- Job: the structural floor of an insulated ice bin. It joins the outer skins to four legs, and foam is poured on top of it.
- Datum: middle of the bin's back face, at its underside.
- Skins: 0.8 mm sheet, 760 × 825 mm outside. Their foot flanges lie under this part. Tapping screws of 4.2 mm come up 17 mm inside each face: on the sides at 110, 410 and 710 mm from the back, at front and back at 0 and ±270 mm.
- Front corner pieces: inside radius 20.4 mm about an axis 22 mm from both faces. They lie against the skins' inner faces up to 52 mm from each corner.
- Legs: 51 mm across, M16 studs, at ±337 mm, 36 mm from back and front. A nut plate 85 mm square lies above each.
- Drain: centred, 412.5 mm from the back; its nut is 36 mm across flats.
- Load: 350 kg in all. On an uneven floor two legs may carry it, 1.7 kN each.
- Wet floor below; 1,500 a year.

The pan has to carry the legs, locate the skins and stay cheap, since nobody sees it. I choose 2 mm galvanised steel, laser cut and folded. Its cut edges will rust before stainless would, and I accept that for the cost.

It measures 758.4 × 823.4 mm outside, so the skins lie directly against it. All four rims turn up 24 mm, which stiffens the sheet and gives the skins a straight edge. They stop 55 mm from the corners, 3 mm clear of the corner pieces. The flat's own corners have a 17 mm radius to pass inside the 20.4 mm curve.

Four 17 mm holes clear the M16 studs, and the nut plates above spread the 1.7 kN. Twelve 3.2 mm pilots take the skins' screws directly in the 2 mm sheet, without nuts. The 70 mm hole in the middle leaves room round the drain's nut.

CAD program (CadQuery, mm):

```python
"""Floor pan."""

import cadquery as cq

WIDTH = 760
HALF = WIDTH / 2
SKIN = 0.8
PLATE = 2
PILOT = 3.2
BIN_D = 825
TRIM_R = 22
LEGS = [(x, y) for x in (-337, 337) for y in (-36, 36 - BIN_D)]
PAN_RIM = 25
RIM_GAP = 55
PAN_SCREW_IN = 17
SIDE_SCREWS, END_SCREWS = (-110, -410, -710), (-270, 0, 270)
PAN_SCREWS = [(s * (HALF - PAN_SCREW_IN), y) for s in (-1, 1) for y in SIDE_SCREWS] + [(x, y) for x in END_SCREWS for y in (-PAN_SCREW_IN, PAN_SCREW_IN - BIN_D)]
DRAIN = (0, -BIN_D / 2)


def fold(plane, left, right, start, end, t):
    """Folded sheet with a rim up at left and right, from start to end along the plane's normal."""
    bend = 2 * t
    return (
        cq.Workplane(plane)
        .workplane(offset=start)
        .moveTo(left, PAN_RIM)
        .lineTo(left, SKIN + bend)
        .tangentArcPoint((left + bend, SKIN), relative=False)
        .lineTo(right - bend, SKIN)
        .tangentArcPoint((right, SKIN + bend), relative=False)
        .lineTo(right, PAN_RIM)
        .lineTo(right - t, PAN_RIM)
        .lineTo(right - t, SKIN + bend)
        .tangentArcPoint((right - bend, SKIN + t), relative=False)
        .lineTo(left + bend, SKIN + t)
        .tangentArcPoint((left + t, SKIN + bend), relative=False)
        .lineTo(left + t, PAN_RIM)
        .close()
        .extrude(end - start)
    )


def make_floor_pan():
    x, y, bend = HALF - SKIN, BIN_D - SKIN, 2 * PLATE
    return (
        cq.Workplane("XY")
        .workplane(offset=SKIN)
        .moveTo(0, -BIN_D / 2)
        .rect(2 * (x - bend), y - SKIN - 2 * bend)
        .extrude(PLATE)
        .edges("|Z")
        .fillet(TRIM_R - 5)
        .union(fold("XZ", -x, x, RIM_GAP, BIN_D - RIM_GAP, PLATE))
        .union(fold("YZ", -y, -SKIN, RIM_GAP - HALF, HALF - RIM_GAP, PLATE))
        .pushPoints(PAN_SCREWS)
        .circle(PILOT / 2)
        .cutBlind(PLATE)
        .pushPoints(LEGS)
        .circle(17 / 2)
        .cutBlind(PLATE)
        .pushPoints([DRAIN])
        .circle(70 / 2)
        .cutBlind(PLATE)
    )


result = make_floor_pan()
```
